The last gear in a tracked robot's traction drive sits on the wheel axle and passes on 200 N m, 400 N m at peak, in both directions and with shocks.

- Zero is the face of a circlip on the axle. From there to a shoulder at 49 the axle measures 34.92 mm.
- A key 10 × 8 × 45 lies in that seat, 5 deep in the axle.
- The pinion has 46 teeth of module 3, 20 wide, from 0 to 20. It lies 147 mm from the axle and turns 52/46 times as fast.
- The case leaves a room of 164 mm diameter from -7 to 27. From 28 on, a sleeve of 68 mm bore surrounds the axle, and from 47.5 a clip narrows it to 59 mm.
- Semi-fluid grease, no water.
- 120 a year.

Centre distance and ratio give 52 teeth, 162 mm across the tips, which leaves 1 mm to the case. At 400 N m the teeth carry 400 / 0.078 = 5.1 kN. Over 20 mm of face that bends them with about 5,130 / (20 × 3 × 0.41) = 209 MPa, so I take 42CrMo4 and harden the flanks by induction.

The key decides the hub. It stands 3 mm in the gear and bears over 35 mm, so 22.9 kN presses it with 218 MPa. In a hub only as wide as the teeth it would see at least 380 MPa. The hub therefore runs the full 49 mm from circlip to shoulder. Its boss is 55 mm, to pass the 59 mm clip.

Seven holes of 35 mm in the web take out about 1 kg and leave 8.7 mm under the tooth roots.

The blank is turned, hobbed and broached, and the holes are milled. The bore is ground after hardening.

The part in build123d (millimetres):

```python
"""Axle gear."""

from dataclasses import dataclass
from functools import cache
from math import acos, cos, degrees, pi, radians, sin, tan
from build123d import *

PITCH = {3: 0.5, 4: 0.7, 5: 0.8, 6: 1, 8: 1.25, 10: 1.5, 12: 1.75, 16: 2}
TAP_DRILL = {3: 2.5, 4: 3.3, 5: 4.2, 6: 5, 8: 6.8, 10: 8.5, 12: 10.2, 16: 14}
CLEARANCE = {3: 3.4, 4: 4.5, 5: 5.5, 6: 6.6, 8: 9, 10: 11, 12: 13.5, 16: 17.5}
KEYS = {10: (3, 3, 1.8), 20: (6, 6, 3.5), 35: (10, 8, 5), 90: (10, 8, 5), 95: (5, 5, 3)}  # DIN 6885 by shaft (smaller than standard at 90 and 95): width, height, depth in the shaft
SUNK_HEAD = 2.24  # ISO 10642, in diameters
SIDES = (-1, 1)


@dataclass
class Holes:
    """Equal holes, each running down the -z of its place. kind: through, sunk (countersunk for a screw d), flat (bottomed), pointed (as drilled), tapped (through) or blind (tapped)."""

    places: list
    d: float
    depth: float
    kind: str = "through"
    reamed: bool = False

    @property
    def drill_depth(self):
        return self.depth + 3 * PITCH[self.d] if self.kind == "blind" else self.depth


def polar(r, angle):
    return r * cos(radians(angle)), r * sin(radians(angle))


def spots(points, z):
    return [Pos(x, y, z) for x, y in points]


def circle_of(d, count, first=0):
    return [polar(d / 2, first + 360 * k / count) for k in range(count)]


SHAFT_D = 35
BACKLASH = 0.1  # in modules
DRIVE_MODULE = 3
GEAR_TEETH = 52
GEAR_W = 20
GEAR_HUB = 49
AXLE_GEAR = DRIVE_MODULE, GEAR_TEETH, GEAR_W, SHAFT_D, GEAR_HUB
GEAR_HOLES = Holes(spots(circle_of(96, 7, 180), GEAR_W), 35, GEAR_W)


def chamfered(rows):
    """(radius, z) points of a section, its chamfers cut."""
    points = []
    for k, (d, z, *size) in enumerate(rows):
        here = Vector(d / 2, z)
        for other in (rows[k - 1], rows[(k + 1) % len(rows)]) if size else ():
            corner = here + (Vector(other[0] / 2, other[1]) - here).normalized() * size[0]
            points.append((corner.X, corner.Y))
        if not size:
            points.append((d / 2, z))
    return points


def shape_of(points, plane=Plane.XY):
    with BuildSketch(plane) as sketch:
        with BuildLine():
            Polyline(*points, close=True)
        make_face()
    return sketch.sketch


def section(rows):
    return shape_of(chamfered(rows), Plane.XZ)


@cache
def cutter(d, depth, kind):
    """The room that one hole takes."""
    rows = [(0, 1), (d, 1), (d, -depth), (0, -depth)]
    if kind == "pointed":
        rows[-1] = (0, -depth - d / 2 / tan(radians(59)))
    if kind == "sunk":
        head, clear = SUNK_HEAD * d + 0.1, CLEARANCE[d]
        rows[1:3] = [(head, 1), (head, 0), (clear, (clear - head) / 2), (clear, -depth)]
    if kind == "blind":
        core, end = TAP_DRILL[d], -depth - 3 * PITCH[d]
        rows[-1:] = [(core, -depth), (core, end), (0, end - core / 2 / tan(radians(59)))]
    return Solid.revolve(section(rows).face(), 360, Axis.Z)


def drill(*sets):
    for holes in sets:
        add([place * cutter(holes.d, holes.depth, holes.kind) for place in holes.places], mode=Mode.SUBTRACT)


def gear_outline(module, teeth):
    """Involute teeth of 20 degrees, the first on +x."""
    pitch_r, pressure = module * teeth / 2, radians(20)
    base, root, tip = pitch_r * cos(pressure), pitch_r - 1.25 * module, pitch_r + module
    involute = lambda a: tan(a) - a
    half = lambda r: degrees(pi / 2 / teeth - BACKLASH * module / 2 / pitch_r + involute(pressure) - involute(acos(min(base / r, 1))))
    edges = []
    for k in range(teeth):
        at = 360 * k / teeth
        rise, fall = ([polar(r, at + s * half(r)) for r in (root, pitch_r - module / 4, tip)] for s in SIDES)
        edges += [Edge.make_three_point_arc(*rise), Edge.make_line(rise[2], fall[2]), Edge.make_three_point_arc(*fall[::-1]), Edge.make_line(fall[0], polar(root, at + 360 / teeth - half(root)))]
    return Face(Wire(edges))


def key_reach(shaft):
    """From the axis to the bottom of a hub's keyway."""
    _, height, depth = KEYS[shaft]
    return shaft / 2 - depth + height + 0.3


def cut_keyway(shaft, start, end, turn=0):
    with Locations(Pos(0, 0, start) * Rot(0, 0, turn)):
        Box(key_reach(shaft), KEYS[shaft][0], end - start, align=(Align.MIN, Align.CENTER, Align.MIN), mode=Mode.SUBTRACT)


def gear_blank(module, teeth, width, shaft, hub):
    """hub: its length through the bore."""
    tip, boss = module * (teeth + 2), [(shaft + 20, width), (shaft + 20, hub, 1)] * (hub > width)
    return [(shaft, 0, 0.5), (tip, 0), (tip, width), *boss, (shaft, hub, 0.5)]


def spur_gear(module, teeth, width, shaft, hub, *holes):
    with BuildPart() as gear:
        extrude(gear_outline(module, teeth), amount=width, dir=(0, 0, 1))
        Hole(shaft / 2 + 5)
        revolve(section([(min(d, module * (teeth - 4)), *rest) for d, *rest in gear_blank(module, teeth, width, shaft, hub)]), Axis.Z)
        cut_keyway(shaft, 0, hub)
        drill(*holes)
    return gear.part


result = spur_gear(*AXLE_GEAR, GEAR_HOLES)
```
